- Supports the lower run of an energy chain beside a moving beam.
- Datum: the beam's vertical side wall, aluminium, 10 mm thick.
- Chain: 63 mm wide, centreline 103 mm from the wall. Measured along the beam, its lower run can lie anywhere from station 350 to 595.
- Its end bracket fills stations 595 to 621 and has two M5 threads in its underside, 22 mm apart across the chain, at station 608.
- Chain and cables: allow 30 N.
- Guide blocks with their rollers pass 83 mm above the chain's support plane, up to 61 mm out from the wall.
- The chain mustn't wander off sideways. 40 a year.

A light load on a long reach suits bent sheet: 3 mm 5052 aluminium, laser-cut and folded into an uneven channel.

The floor is 144 mm wide and runs from station 345 to 622, so the chain lands on it at both ends of the travel and the bracket is fully backed. The 40 mm flange lies on the beam's wall, held by three M6 screws 118 mm apart, and stays well below the guide blocks. The outer edge is folded up 18 mm. It keeps the chain on the floor, with 6.5 mm between them, and stiffens the free edge.

Two 5.5 mm holes take the bracket's screws from below. At the wall, 30 N × 103 mm bends a strip 277 mm wide: about 7 MPa.

The model, in build123d:

```python
"""Chain tray. The origin is its outer corner on the beam's wall; its sizes along Y are the beam's."""

from build123d import *

CLEAR = {4: 4.5, 5: 5.5, 6: 6.6, 8: 9, 10: 11}
BEAM_HALF = 77
BLOCK_TOP = 247
PLATE_STEP = 2
CHAIN_X = 180
CHAIN_R = 75
CHAIN_OUTSIDE = (63, 28)
CHAIN_ENDS = (595, 620)
CHAIN_TAB = (26, 7)
CHAIN_HOLES = 22
CHAIN_SCREWS = [[(CHAIN_X + side * CHAIN_HOLES / 2, y + CHAIN_TAB[0] / 2) for side in (-1, 1)] for y in CHAIN_ENDS]
PANEL_T = 6  # the spacer between the chain's upper end and the plate that it hangs from
CHAIN_TOP = BLOCK_TOP - PLATE_STEP - PANEL_T
CHAIN_FLOOR = CHAIN_TOP - 2 * CHAIN_R - CHAIN_OUTSIDE[1]
TRAY_T, TRAY_R, TRAY_W, TRAY_FLANGE, TRAY_LIP, TRAY_Y, TRAY_END = 3, 3, 144, 40, 18, 345, 622
TRAY_Z = CHAIN_FLOOR - TRAY_T
TRAY_SCREWS = [(365 + 118 * k, TRAY_Z + 29) for k in range(3)]


def channel(width, height, t, r):
    """The section of a bent U that stands on z = 0."""
    with BuildSketch(Plane.XZ) as section:
        RectangleRounded(width, 3 * height, r + t, align=(Align.CENTER, Align.MIN))
        with Locations((0, t)):
            RectangleRounded(width - 2 * t, 3 * height, r, align=(Align.CENTER, Align.MIN), mode=Mode.SUBTRACT)
        Rectangle(2 * width, 2 * height, mode=Mode.INTERSECT)
    return section.sketch


with BuildPart() as tray:
    extrude(Pos(TRAY_W / 2, TRAY_Y, 0) * channel(TRAY_W, TRAY_FLANGE, TRAY_T, TRAY_R), TRAY_END - TRAY_Y, dir=(0, 1, 0))
    with Locations((TRAY_W / 2, TRAY_Y, TRAY_LIP)):
        Box(TRAY_W, TRAY_END, TRAY_FLANGE, align=Align.MIN, mode=Mode.SUBTRACT)
    with Locations(Plane.YZ), Locations(*[(y, z - TRAY_Z) for y, z in TRAY_SCREWS]):
        Hole(CLEAR[6] / 2)
    with Locations(*[(x - BEAM_HALF, y) for x, y in CHAIN_SCREWS[0]]):
        Hole(CLEAR[5] / 2)

result = tray.part
```
